If a robot's shoulder runs away, this piece under the arm hits a fixed post and must absorb the blow by giving way.

- Datum: floor of a round recess in the aluminium arm, 40 mm in diameter and 20 mm deep, with six M4 threads on a 32 mm circle. The piece points down from there, 87 mm from the hinge axis.
- The fixed post is steel, 14 mm thick in a 26 mm soft sleeve. It stands between 25 and 39 mm from the datum, on a deck at 39 mm.
- At the end of normal travel, the piece's axis is 27.7 mm from the post's axis. The sleeve must not be touched there.
- Worst blow: 74 J at 0.9 m/s. After touching steel, about 6 mm remain. The post bears 15 kN.
- Blows of 2 J must leave no mark.
- 200 a year, plus spares.

To stop 74 J in 6 mm, the force must average 12 kN, yet stay under the post's 15 kN. I want a steel that bends far without breaking: S355, left soft and turned from bar.

A 14 mm neck does the bending. Bar over 40 mm thick yields at 335 MPa, so the neck turns fully plastic at 14³ / 6 × 335 = 153 N m, which is nearly 7 kN at the head, some 23 mm away. Hardening and the speed of the blow should raise that to 12 to 15 kN. This is an estimate, and a crash test has to confirm it. A 3 mm fillet at the root keeps a crack from starting there.

The head is 24 mm wide and reaches 36 mm from the datum, 3 mm short of the deck. It leaves 2.7 mm to the sleeve at the end of travel. It also lets a key past to the six screws, whose heads begin 12.5 mm from the axis. The foot, 39.8 mm wide and 6 mm thick, bears on the recess floor.

The part in FreeCAD (millimetres):

```python
"""Stop peg, drawn standing on its foot: z = 0 is the recess floor, and z points down in the robot."""

import math
import FreeCAD as App
import Part
from FreeCAD import Vector

CLEARANCE = {3: 3.4, 4: 4.5, 5: 5.5, 8: 9}
LEAD_IN = 0.5


def polar(radius, angle):
    return radius * math.cos(math.radians(angle)), radius * math.sin(math.radians(angle))


def ring(circle, count, start=0):
    """Points evenly spaced on a circle of that diameter about (0, 0)."""
    return [polar(circle / 2, start + 360 * k / count) for k in range(count)]


PEG_L = 36
PEG_NECK_D = 14
PEG_ROOT = 3
PEG_HEAD_D = 24
PEG_HEAD_L = 8
PEG_EDGE = 1
PEG_FOOT_D = 40
PEG_FOOT_T = 6
PEG_PLAY = 0.2
PEG_CIRCLE = 32
PEG_SCREWS = 6


def turned(profile):
    """Revolves a closed profile of (diameter, z) about Z."""
    points = [Vector(d / 2, 0, z) for d, z in profile]
    face = Part.Face(Part.makePolygon(points + points[:1]))
    return face.revolve(Vector(0, 0, 0), Vector(0, 0, 1), 360)


def round_edge(shape, d, z):
    """Picks it by its diameter and height."""
    return [edge for edge in shape.Edges if isinstance(edge.Curve, Part.Circle) and abs(edge.Curve.Radius - d / 2) + abs(edge.Curve.Center.z - z) < 1e-6]


PEG_CONE = PEG_L - PEG_HEAD_L - (PEG_HEAD_D - PEG_NECK_D) / 2

foot_d = PEG_FOOT_D - PEG_PLAY
peg = turned([
    (0, 0),
    (foot_d - 2 * LEAD_IN, 0),
    (foot_d, LEAD_IN),
    (foot_d, PEG_FOOT_T),
    (PEG_NECK_D, PEG_FOOT_T),
    (PEG_NECK_D, PEG_CONE),
    (PEG_HEAD_D, PEG_L - PEG_HEAD_L),
    (PEG_HEAD_D, PEG_L - PEG_EDGE),
    (PEG_HEAD_D - 2 * PEG_EDGE, PEG_L),
    (0, PEG_L),
])
peg = peg.makeFillet(PEG_ROOT, round_edge(peg, PEG_NECK_D, PEG_FOOT_T))

for x, y in ring(PEG_CIRCLE, PEG_SCREWS, 30):
    peg = peg.cut(Part.makeCylinder(CLEARANCE[4] / 2, PEG_FOOT_T, Vector(x, y, 0)))

result = peg
Part.show(result)
```
